The mower's tail takes knocks, and people carry the whole machine by it. One part does both.

Datum: centre line x=0, rear axle y=0, ground z=0, rear positive. It hangs from the shell: four bosses with faces at z=172, cored for 4.2 mm screws driven from below, at (±40,127) and (±140,74). The shell's edge is at z=178. The part is screwed on before the shell is lowered over the chassis. There the shell floats: a knock shifts it 3 to 4 mm any way, and it lifts 12 mm. The outer surface is supplied and reaches y=153.

Keep clear of the chassis, whose rear wall is near y=97 and whose flange reaches y=119 and x=±141 at z=137 to 143, with screw bosses up to z=157 at (±55,113), and of the wheels: x=±165 to ±197, radius 104 about z=104. Leave room for fingers behind the lower edge.

Loads: 150 N forward at (0,153,100); 108 N when carried, pulling rearward near z=77. Sun, frost, rain. 60,000 a year.

Both loads act well below the screws and try to peel the part off. Using the outer bosses gives a base of 127 − 74 = 53 mm. The knock then puts 150 x 72 / 53 = 204 N on each pair of screws, and carrying puts 108 x 95 / 53 = 194 N.

Each screw has a 3 mm tab on two gussets, which deepen from 7 mm at the tip to over 30 mm at the wall. The holes are closed, so a tab can't slide off its screw. I estimate 26 MPa in the knock and 29 at notches, against ASA's 45; this needs a test.

The wall is 3.8 mm along the draw. Square to the skin that leaves about 3 mm on the slopes of the groove across the middle, one of them just under the inner gussets, and less than 3 mm toward the ends. The test must watch the slope under the gussets. The lower edge is turned in by only 6.5 mm along its middle, which leaves about 40 mm to the chassis for fingers and lets the screwdriver pass to the inner screws. The outer screws can be driven only with the shell off the chassis, whose flange comes within 1 mm of their axes. The sides stay about 6 mm off the wheels, more than the shell shifts.

The part draws toward the tail. Tabs and gussets taper toward the nose, and one slide forms all four holes.

CAD program (CadQuery, mm):

```python
"""Bumper."""

import math
import cadquery as cq

DRAFT = 1
RIB_DRAFT = 0.6
CHASSIS_SCREW = 4.2  # thread-forming screws for plastics
CLEAR = {CHASSIS_SCREW: 4.7}
SEAM = 0.8
TAIL_SEAM_Z = 178
BUMPER_X = (0, 60, 110, 150, 182)
BUMPER_ROWS = [(64, (140, 134, 113, 86, 54)), (96, (153, 148, 129, 102, 70)), (106, (153, 149, 133, 106, 74)), (120, (143, 141, 133, 110, 78)),
               (128, (143, 141, 133, 112, 80)), (140, (153, 149, 137, 116, 84)), (160, (153, 149, 138, 120, 90)), (186, (146, 143, 134, 119, 93))]  # z, y at each x
BUMPER_EDGE = [(0, 70, 0), (140, 72, 14), (156, 112, 40), (159, 156, 20), (174, TAIL_SEAM_Z - SEAM, 2), (0, TAIL_SEAM_Z - SEAM, 0)]  # x, z
BUMPER_BOSSES = [(40, 127), (140, 74)]
BUMPER_TAB_Z = 172
TAB = 3
BUMPER_TAB, BUMPER_REACH = (17, 7), (36, 55)  # a tab's width and its length ahead of the screw; each tab's length behind it
BUMPER_GUSSET = (6.3, 2.5, 7, 48)  # from the screw, thickness at the root, depth at the tip and at the root

SIDE = "YZ"
REAR = "XZ"


def tan(degrees):
    return math.tan(math.radians(degrees))


def both(half):
    """An outline or a set of places with its mirror image about x = 0."""
    whole = [*half, *((-p[0], *p[1:]) for p in reversed(half) if p[0])]
    return [p for p in whole if p[0] or len(p) != 3 or p[2]]


def rect(x0, x1, y0, y1, r=0):
    return [(x0, y0, r), (x1, y0, r), (x1, y1, r), (x0, y1, r)]


def outline(points, z=0, grow=0):
    """A closed wire of lines and tangent arcs at height z, grown outward by so much."""
    flat = [cq.Vector(p[0], p[1]) for p in points]
    sense = math.copysign(1, sum(a.cross(b).z for a, b in zip(flat, flat[1:] + flat[:1])))
    bends = []
    for before, here, after, point in zip(flat[-1:] + flat[:-1], flat, flat[1:] + flat[:1], points):
        a, b = (here - before).normalized(), (after - here).normalized()
        half = math.tan(a.getAngle(b) / 2)
        corner = here + cq.Vector(a.y + b.y, -a.x - b.x) * (sense * grow / (1 + a.dot(b)))
        radius = min(point[2], 0.46 * min((here - before).Length, (after - here).Length) / half)
        reach = half * max(radius + grow * math.copysign(1, sense * a.cross(b).z), 0.3) if radius else 0
        bends.append((corner - a * reach, corner + b * reach, reach))
    last = bends[-1][1]
    path = cq.Workplane(REAR).workplane(offset=z).moveTo(last.x, last.y)
    for start, end, reach in bends:
        path = path.lineTo(start.x, start.y)
        if reach:
            path = path.tangentArcPoint((end.x, end.y), relative=False)
    return path.close().val()


def block(points, z0, z1, draft=DRAFT, grow=0):
    """An outline extruded from z0 to z1, narrowing by the draft."""
    ends = [outline(points, z0, grow), outline(points, z1, grow - abs(z1 - z0) * tan(draft))]
    return cq.Workplane(obj=cq.Solid.makeLoft(ends, True))


def bumper_skin(depth):
    rings = []
    for z, half in BUMPER_ROWS:
        points = [(x, y - depth) for x, y in zip(BUMPER_X, half)]
        points = [*((-x, y) for x, y in points[:0:-1]), *points]
        rings.append(
            cq.Workplane("XY", origin=(0, 0, z))
            .spline(points, parameters=[p[0] for p in points])
            .lineTo(BUMPER_X[-1], 20)
            .lineTo(-BUMPER_X[-1], 20)
            .close()
            .val()
        )
    return cq.Workplane(obj=cq.Solid.makeLoft(rings, True))


def bumper_tab(reach):
    """A level tab under z = 0 that runs on two gussets from y = reach to a screw at the origin; it tapers toward its tip."""
    (width, tip), (x, thick, shallow, deep), lean = BUMPER_TAB, BUMPER_GUSSET, 0.55
    side = (
        cq.Workplane(SIDE)
        .workplane(offset=-width)
        .polyline([(1 - tip, -1), (reach - 1, -1), (reach - 1, -deep), (1 - tip, -shallow)])
        .close()
        .extrude(2 * width)
    )
    tab = block(rect(-width / 2, width / 2, -TAB, 0), -reach, tip, lean, reach * tan(lean))
    for s in (-1, 1):
        gusset = block(rect(s * x - thick / 2, s * x + thick / 2, -deep - 1, 0), -reach, tip, lean)
        tab = tab.union(gusset.intersect(side))
    return tab


def bumper_blank():
    """The bumper before the holes for its screws."""
    room_edge = both([*BUMPER_EDGE[:-2], (BUMPER_EDGE[-2][0] + 8, 190, 0), (0, 190, 0)])
    room = (
        bumper_skin(3.8)
        .intersect(block(room_edge, -160, -25, -RIB_DRAFT, -4))
        .union(bumper_skin(15))
        .union(bumper_skin(6.5).intersect(block(rect(-129, 129, 50, 100), -160, -25, -DRAFT)))  # here the chassis and the screwdriver pass
    )
    for place, reach in zip(BUMPER_BOSSES, BUMPER_REACH):
        tab = bumper_tab(reach)
        for x, y in both([place]):
            room = room.cut(tab.translate((x, y, BUMPER_TAB_Z)))
    return block(both(BUMPER_EDGE), -160, -30, RIB_DRAFT).intersect(bumper_skin(0)).cut(room)


def bumper_holes():
    r, high = CLEAR[CHASSIS_SCREW] / 2, TAB + 4
    return [
        cq.Solid.makeCone(r, r + high * tan(RIB_DRAFT), high, cq.Vector(x, y, BUMPER_TAB_Z - TAB - 1), cq.Vector(0, 0, 1))
        for x, y in both(BUMPER_BOSSES)
    ]


bumper = bumper_blank()
for hole in bumper_holes():
    bumper = bumper.cut(hole)

result = bumper
```
